- Holds a white ABS top cover to a black ABS shroud that lies under it.
- The two sheets are parallel, each 3.5 mm thick, with a gap of 12 mm between them.
- The cover's outside must show no screw or mark.
- The shroud has a 4.5 mm hole at each place. The screw comes from below: a 3.5 mm tapping screw, 13 mm long under its head.
- Load: hands that lean on the cover or pull at its edge.
- Indoors, wiped with mild cleaner.
- Needed: 800 a year.

The screw may not reach the visible sheet, so the cover needs something under it that the screw can bite into. I use a short ABS post, bonded to the underside. It is the same plastic as the cover, so a solvent joint works and both move alike with temperature.

Its length is the gap, 12 mm, so it also props the cover when someone leans on it. The screw passes 3.5 mm of shroud and enters 9.5 mm, which leaves 2.5 mm before the cover. A 2.8 mm hole suits the 3.5 mm tapping thread. It runs right through, which is the simplest hole to drill.

With 10 mm outside there are 3.6 mm of plastic round the hole to resist splitting, and 72 mm² to bond. Pieces this simple are drilled and parted off from rod, without a mould.

CAD program (build123d, mm):

```python
"""Cover boss."""

from build123d import *

def rounded_outline(corners):
    """A face through corners (u, v) or (u, v, radius)."""
    with BuildSketch() as outline:
        with BuildLine():
            Polyline(*[c[:2] for c in corners], close=True)
        make_face()
        for c in corners:
            if len(c) > 2 and c[2] > 0:
                fillet(outline.vertices().sort_by_distance((c[0], c[1], 0))[0], c[2])
    return outline.sketch.face()


def turned(corners, axis=Axis.Z):
    """A solid of revolution: corners are (radius, z) about Z, (radius, y) about Y, (x, radius) about X."""
    plane = Plane.XZ if axis == Axis.Z else Plane.XY
    return Solid.revolve(plane * rounded_outline(corners), 360, axis)


def ring(outer, inner, z0, z1):
    return turned([(inner / 2, z0), (outer / 2, z0), (outer / 2, z1), (inner / 2, z1)])


RECESS = 12
BOSS_D = 10
BOSS_HOLE = 2.8

with BuildPart() as boss:
    add(ring(BOSS_D, BOSS_HOLE, 0, RECESS))

result = boss.part
```
